This part carries the turning magnetic field of a small pump motor: three-phase, 50 Hz, two poles, 250 W.

- Rotor: 63.3 mm across and 40 mm long. The air gap should be 0.35 mm.
- Winding: 24 coil sides, each of 84 copper wires 0.6 mm thick, laid in from the bore. Each lies in film 0.25 mm thick, and more film closes the opening.
- Steel frame: 123 mm bore over 40 mm, with a step at its pump end. The part is held there by a press fit alone.
- Four M5 tie bolts pass through lengthwise on a 110 mm circle, 90° apart. Seen from the pump, the lowest is 9° to the right of the bottom.
- The press tool needs a mark at the bottom to set that angle.
- Losses must stay low, as the motor runs all day.
- 6,000 motors a year.

A solid core would heat up in a 50 Hz field, so this one is a stack of 0.5 mm electrical steel sheets. They are stamped and interlocked in the die, which the yearly number pays for. Bore and outside are then ground, to 64 mm for the air gap and 123.08 mm for a 0.08 mm press in the frame.

There are 24 slots, one for each coil side. A slot has about 69 mm² and the copper takes 84 × 0.28 = 24 mm², which leaves room for film and for laying in the wires. They enter through a 2.2 mm opening. The slots widen outward, so the teeth keep an even 4.2 mm and no part of them saturates early.

In a two-pole motor the ring behind the slots carries the flux of six teeth: 6 × 4.2 × 2/π = 16 mm, which is its depth. The 6 mm tie-bolt holes narrow it, so they sit almost exactly behind teeth, where the iron is deepest. A small notch at the bottom sets the angle.

CAD program (build123d, mm):

```python
"""Stator core. Its pump end is at z = 0, z points away from the pump, and y is up."""

from math import cos, radians, sin, tan
from build123d import *

FRAME_BORE_R = 61.5
TIES = 4
TIE_R = 55
SHRINK_FIT = 0.04
CORE_L = 40
STATOR_BORE = 64
SLOTS = 24
TIE_HOLE = 6
SLOT_LIP = 1.2
SLOT_DEPTH = 13.5
SLOT_R = 3.4
SLOT_FLARE = 180 / SLOTS
CUT = Mode.SUBTRACT
TIE_PLACES = PolarLocations(TIE_R, TIES, -9).locations
SLOT_PLACES = PolarLocations(STATOR_BORE / 2, SLOTS).locations


def polar(r, angle):
    return r * cos(radians(angle)), r * sin(radians(angle))


def slot_shape(inset=0):
    """One round-bottomed stator slot, between parallel teeth."""
    r, centre, lip = SLOT_R - inset, SLOT_DEPTH - SLOT_R, SLOT_LIP
    x, y = polar(r, 90 + SLOT_FLARE)
    mouth = y - (centre + x - lip) * tan(radians(SLOT_FLARE))
    with BuildSketch() as slot:
        with BuildLine():
            Polyline((centre + x, y), (lip, mouth), (lip, -mouth), (centre + x, -y))
            ThreePointArc((centre + x, -y), (centre + r, 0), (centre + x, y))
        make_face()
    return slot.sketch


stock = 0

with BuildPart() as core:
    with BuildSketch():
        Circle(FRAME_BORE_R + SHRINK_FIT + stock)
        Circle(STATOR_BORE / 2 - stock, mode=CUT)
        with Locations(SLOT_PLACES):
            add(slot_shape(), mode=CUT)
            Rectangle(4, 2.2, mode=CUT)
        with Locations(TIE_PLACES):
            Circle(TIE_HOLE / 2, mode=CUT)
        with Locations((0, -FRAME_BORE_R)):  # the key of the press tool sets this notch at the bottom
            Circle(1.5, mode=CUT)
    extrude(amount=CORE_L)

result = core.part
```
